- Joins two forked bars of a toy-sized trailer hitch, so that the trailer can both turn and pitch.
- Front bar: its fork opens 10.4 mm in height and holds an upright 3 mm spring pin. The fork's root is 7 mm from the pin.
- Rear bar: its fork opens 10.4 mm in width and holds a level 3 mm spring pin. Root again 7 mm from the pin. This bar is 10 mm high and must swing between the front fork's cheeks.
- Both pins are tight in their forks, so the knuckle does the turning.
- Travel: about 50 degrees each way on both axes.
- Load: 2.2 N, the loaded trailer hanging from the hitch.
- Dry classroom, 20 a year.

The pins cannot cross in one plane, so the level one sits 4.5 mm behind the upright one. That keeps the joint short and still leaves 0.9 mm of plastic between the two holes.

The body is 10 x 10 mm in section, 0.2 mm free on each side in either fork. At the front it is rounded to 5 mm about the upright pin. A plain square tail would have corners 7.07 mm from the level pin and would catch on the fork's root at 7 mm. Chamfers of 2.5 mm bring them in to 5.6 mm.

Load hardly matters at 2.2 N, so PLA printed solid will do. Printed holes come out rough and tight, so both are drilled.

The drill is 3.6 mm. A 3 mm spring pin measures 3.3 to 3.5 mm before it is driven in, and between the cheeks, where no tight hole squeezes it, it springs back towards that size. With 3.3 mm holes the knuckle could then grip its pins, by up to 0.2 mm, instead of turning freely. At 3.6 mm even the thickest pin has 0.1 mm of play, and the 0.9 mm of plastic between the holes is still ample at 2.2 N.

CAD program (FreeCAD, mm):

```python
"""Hitch knuckle. Yaw pin on z, pitch pin along x behind it."""

import FreeCAD as App
import Part
from FreeCAD import Vector

LEAD_IN = 0.4
BAR_D = 10
KNUCKLE_L = 4.5  # from the yaw pin to the pitch pin
HITCH_FREE = 3.6  # drill for the knuckle, which swings on the forks' spring pins: between the cheeks they spring back towards 3.5


def drilled(d, length, mouth=LEAD_IN):
    """A hole along x through that length, with a lead-in at both ends."""
    r, end = d / 2, length / 2
    x = Vector(1, 0, 0)
    bore = Part.makeCylinder(r, length - 2 * mouth, Vector(mouth - end, 0, 0), x)
    return bore.multiFuse([
        Part.makeCone(r + mouth, r, mouth, Vector(-end, 0, 0), x),
        Part.makeCone(r, r + mouth, mouth, Vector(end - mouth, 0, 0), x),
    ])


hole = drilled(HITCH_FREE, BAR_D)

r = BAR_D / 2
tail = KNUCKLE_L + BAR_D / 2
left, right = Vector(-r, 0, -r), Vector(r, 0, -r)
outline = Part.Wire([
    Part.Arc(left, Vector(0, -r, -r), right).toShape(),
    *Part.makePolygon([right, Vector(r, tail, -r), Vector(-r, tail, -r), left]).Edges,
])
knuckle = Part.Face(outline).extrude(Vector(0, 0, BAR_D))

# top and bottom edges of the tail
tail_edges = [
    e for e in knuckle.Edges
    if abs(e.CenterOfMass.y - tail) < 1e-4 and abs(abs(e.CenterOfMass.z) - r) < 1e-4
]
knuckle = knuckle.makeChamfer(2.5, tail_edges)

knuckle = knuckle.cut([
    hole.rotated(Vector(0, 0, 0), Vector(0, 1, 0), 90),
    hole.translated(Vector(0, KNUCKLE_L, 0)),
])

result = knuckle
Part.show(result)
```
